Right-angle gear for the wheel axle of a floor robot.
- Datum: the point where the axle (x) crosses the vertical drive shaft, in mm.
- The drive shaft carries an acetal pinion: 12 teeth, module 0.5, 20°, tip radius 3.6, root radius 2.525, with its face from 4 to 8 above the axle.
- The axle must turn 1.8 to 1.9 times slower than the shaft.
- Axle: steel, 2 in diameter, knurled where the gear sits.
- The axle rocks up to 2° either way, in the plane of axle and shaft, about a point at x -1.6 and 1.6 above the axle.
- Free room round the axle: radius 7.0 from x -6.0 to -2.6, and radius 4.2 on to x -7.45.
- Torque on the axle: 29 mN m rated; 154 mN m if everything jams, for at most a second.
- Greased once, unsealed, with some dust.
- Annual quantity: 200,000.

A face gear suits a plain spur pinion and doesn't depend on the pinion's exact height. Twenty-two teeth give 22/12 = 1.83. I mould it in PA6, because nylon runs better against acetal than acetal does.

The teeth lie between radii 5.4 and 6.6. Their flanks lean more towards the outside, as a face gear's must: the root grows from 1.1 to 1.76 mm while the tip shrinks from 0.5 to 0.26. Tips at x -2.75 and roots at x -3.8 leave about 0.2 mm to the pinion's root and tip while the axle is level. When it rocks 2° towards the pinion, the teeth's outer ends come (6.6 - 1.6) x tan 2° = 0.17 mm closer. That leaves under 0.03 mm and takes up the backlash, so the teeth must push the axle back into the room behind the hub. The mesh must be tried at both ends of the rocking.

Stalled, one tooth carries 154 / 6 = 26 N. On a root 1.43 thick and 1.2 wide that is about 66 MPa. Damp nylon yields at about 45, so even a short jam can bend the teeth for good. They bear only 154 x 45 / 66 = 105 mN m, so the gear as drawn misses the jam torque, and PA6 must give way to a stronger plastic. Unfilled PEEK yields at about 95, damp or dry, and the gear needs only 0.3 g of it. Jams, wear against the acetal pinion and the grip on the knurl must be tested with it. At rated torque the stress is 12 MPa.

The disc is 1.2 mm thick. A hub 4.5 mm long with a 1.95 mm bore grips the knurl.

CAD program (build123d, mm):

```python
"""Crown gear. Its axis is z, which lies along the axle's x."""

from build123d import *

PRESS_D = 1.95
CROWN_TEETH = 22
CROWN_R, CROWN_TIP_X, CROWN_ROOT_X, CROWN_BACK_X, CROWN_HUB_X = 6.7, -2.75, -3.8, -5, (-7.2, -2.7)
CROWN_SECTIONS = [(5.4, 0.5, 1.1), (6.6, 0.26, 1.76)]  # radius, tooth's width at tip and root
CUT = Mode.SUBTRACT


def bore(d, z0, z1, lead=0.25):
    """A hole on the z axis with a lead-in at each end."""
    with BuildSketch(Plane.XZ) as half:
        Polygon((0, z0), (d / 2 + lead, z0), (d / 2, z0 + lead), (d / 2, z1 - lead), (d / 2 + lead, z1), (0, z1), align=None)
    revolve(half.sketch.faces(), Axis.Z, mode=CUT)


with BuildPart() as tooth:
    for r, tip, root in CROWN_SECTIONS:
        with BuildSketch(Plane.YZ.offset(r)):
            Polygon((-root / 2, CROWN_ROOT_X), (root / 2, CROWN_ROOT_X), (tip / 2, CROWN_TIP_X), (-tip / 2, CROWN_TIP_X), align=None)
    loft(ruled=True)
with BuildPart() as crown:
    with BuildSketch(Plane.XZ):
        Polygon((0, CROWN_HUB_X[0]), (2, CROWN_HUB_X[0]), (2.1, CROWN_BACK_X), (CROWN_R, CROWN_BACK_X), (CROWN_R, CROWN_ROOT_X), (2.1, CROWN_ROOT_X), (2, CROWN_HUB_X[1]), (0, CROWN_HUB_X[1]), align=None)
    revolve(axis=Axis.Z)
    with PolarLocations(0, CROWN_TEETH):
        add(tooth.part)
    bore(PRESS_D, *CROWN_HUB_X)

result = crown.part
```
